Next to the central hole of a round counter, this stiffener passes 100 mm from the centre and carries about 30 N, most of it from a dispenser's foot near its middle. It ends at a rim of 498.4 mm inside radius and rests on the upper edge of a screen, 55 mm below the counter, at +72 and -188 mm from its own middle. Four lighter ribs must cross it unbroken and flush with its top: two at ±100 mm, 2 mm thick and 40 mm deep, and two at ±247 mm, 1.5 mm thick and 30 mm deep; the order is for one.

The rib has to fill the 55 mm between screen and counter, so that sets its depth. Card of 1.5 mm is laser-cut, scored and folded.

Slots from the top let the four ribs drop in. Each has 0.2 mm of play in width and a flared mouth, because all four have to be found at once.

The weakest section is under the slot at -100 mm, where 14.9 mm of web remains. With 30 N at the middle, the far support takes 8.3 N, and 8.3 × 88 / (1.5 × 14.9² / 6) gives 13 MPa. That counts no help from the counter glued on top, so a loaded trial should confirm it.

At each end a 20 mm flap, folded by 79 degrees, is glued to the rim.

CAD program (build123d, mm):

```python
"""Cross rib."""

from math import acos, cos, degrees, radians, sin, sqrt, tan
from build123d import *

STOUT = 2
BOARD = 1.5
GLUE, PLAY = 0.1, 0.2
SLOT_LEAD = 3
COUNTER_R = 500
RIM_IN = COUNTER_R - BOARD - GLUE
RIB_H, RIB_FLAP = 55, 20
LONG_RIB, SIDE_RIB = (100, STOUT, 40), (247, BOARD, 30)
STUB_RIB, CROSS_RIB, MID_RIB, BAY_RIB = ((offset, BOARD, RIB_H) for offset in (0, 100, 235, 370))


def polar(r, angle, z=0):
    return Vector(r * cos(radians(angle)), r * sin(radians(angle)), z)


def arc(length, r):
    """The angle that a length takes up on a radius."""
    return degrees(length / r)


def half_chord(r, offset):
    return sqrt(r * r - offset * offset)


def flap_fold(offset, flap, r):
    """The fold that lays a flap against a round wall, at the end of a panel that stands so far off the axis."""
    return degrees(acos(offset / r)) + arc(flap / 2, r)


def angle_section(leg_a, leg_b, thickness, fold):
    """A folded strip's section: the heel at the origin, leg a along x; the inside radius is one thickness."""
    way, normal = polar(1, 180 - fold), polar(1, 90 - fold)
    inner_heel = Vector(thickness * tan(radians(fold / 2)), thickness)
    with BuildSketch() as section:
        Polygon(Vector(0, 0), Vector(leg_a, 0), Vector(leg_a, thickness), inner_heel, way * leg_b + normal * thickness, way * leg_b, align=None)
        fillet(section.vertices().sort_by_distance(inner_heel)[0], thickness)
        fillet(section.vertices().sort_by_distance((0, 0, 0))[0], 2 * thickness)
    return section.sketch


def edge_slots(places, edge):
    """Slots with flared mouths in the edge at that height; places: (x, thickness of what crosses there, depth)."""
    with BuildSketch() as row:
        for x, thickness, depth in places:
            with Locations((x, edge)):
                Rectangle(thickness + PLAY, 2 * depth + PLAY)
                RegularPolygon(SLOT_LEAD, 4)
    return row.sketch


def flanged(ends, folds, flap, height, thickness, crossings):
    """A web along x that hangs from y = 0, with slots in its upper edge and a flap folded toward +z at each end."""
    half = (ends[1] - ends[0]) / 2
    with BuildPart() as part:
        with BuildSketch(Plane.XZ):
            with Locations((-ends[1], 0)):
                add(angle_section(half, flap, thickness, folds[1]))
            mirror(about=Plane.YZ, mode=Mode.REPLACE)
            with Locations((ends[0], 0)):
                add(angle_section(half, flap, thickness, folds[0]))
        extrude(amount=height, dir=(0, -1, 0))
        if crossings:
            extrude(edge_slots(crossings, 0), amount=thickness, mode=Mode.SUBTRACT)
    return part.part


SHALLOW_RIBS = [(side * offset, thickness, depth) for offset, thickness, depth in (LONG_RIB, SIDE_RIB) for side in (-1, 1)]


def rib_web(offset, thickness, depth):
    """Ends, folds and slots of a rib on a chord of the rim, to which its flaps are glued. The stub starts at a long rib."""
    back = offset + thickness / 2
    reach, fold = half_chord(RIM_IN, back), flap_fold(back, RIB_FLAP, RIM_IN)
    start, first_fold = (-reach, fold) if offset else (LONG_RIB[0] + LONG_RIB[1] / 2, 90)
    return (start, reach), (first_fold, fold), RIB_FLAP, depth, thickness, [row for row in SHALLOW_RIBS if depth == RIB_H and row[0] > start]


result = flanged(*rib_web(*CROSS_RIB))
```
